- Core of a control knob; locks the knob to a potentiometer's shaft.
- Datum: the insert's open mouth, on the shaft's axis.
- Shaft: 6.31 mm diameter, round, enters 8.3 mm.
- Set screw: M4 x 6, from one side, its axis 5.5 mm from the mouth.
- Knob: phenolic, pressed round this part under heat, about 22 mm across, with 17 mm of height for the insert. No phenolic may get into the bore; the mould shuts off only the mouth.
- Torque: 20 N mm, both ways, many times a day.
- Indoor air, up to 80 °C.
- 1,200 a year.

Brass C360 turns and taps cleanly, and holds a small thread that phenolic would not. The insert is a plain round shape, 15 mm across and 14 mm long, so it is turned from bar and parted off. A knurl on its outside keys it into the phenolic.

The bore is 6.35 mm for 10 mm of depth, which takes the shaft with 0.04 mm of play and 1.7 mm to spare at its end. A 6.2 mm pilot hole runs on to 10.6 mm, so the reamer never reaches the bottom. The drill's point ends at 12.5 mm, which leaves 1.5 mm of solid brass. That closed end keeps the phenolic out.

The wall is 4.3 mm thick, enough for six turns of M4 thread. The cross hole goes through one side only. It is drilled and tapped after moulding, because phenolic would otherwise fill it.

CAD program (FreeCAD, mm):

```python
"""Knob insert."""

import FreeCAD as App
import Part
from FreeCAD import Vector

INSERT_D, INSERT_Z, INSERT_L, BORE_D, BORE_L = 15, 5, 14, 6.35, 10  # for a 1/4 in shaft
PILOT_D, PILOT_L, POINT = 6.2, 10.6, 0.3
SET_SCREW_Z = 10.5
drilled = True

part = Part.makeCylinder(INSERT_D / 2, INSERT_L)  # its diamond knurl is drawn plain
part = part.cut(Part.makeCylinder(BORE_D / 2, BORE_L))
part = part.cut(Part.makeCylinder(PILOT_D / 2, PILOT_L))
part = part.cut(Part.makeCone(PILOT_D / 2, 0, POINT * PILOT_D, Vector(0, 0, PILOT_L)))
if drilled:
    set_screw = Part.makeCylinder(
        2, INSERT_D, Vector(0, 0, SET_SCREW_Z - INSERT_Z), Vector(0, 1, 0)
    )  # M4
    part = part.cut(set_screw)

result = part
Part.show(result)
```
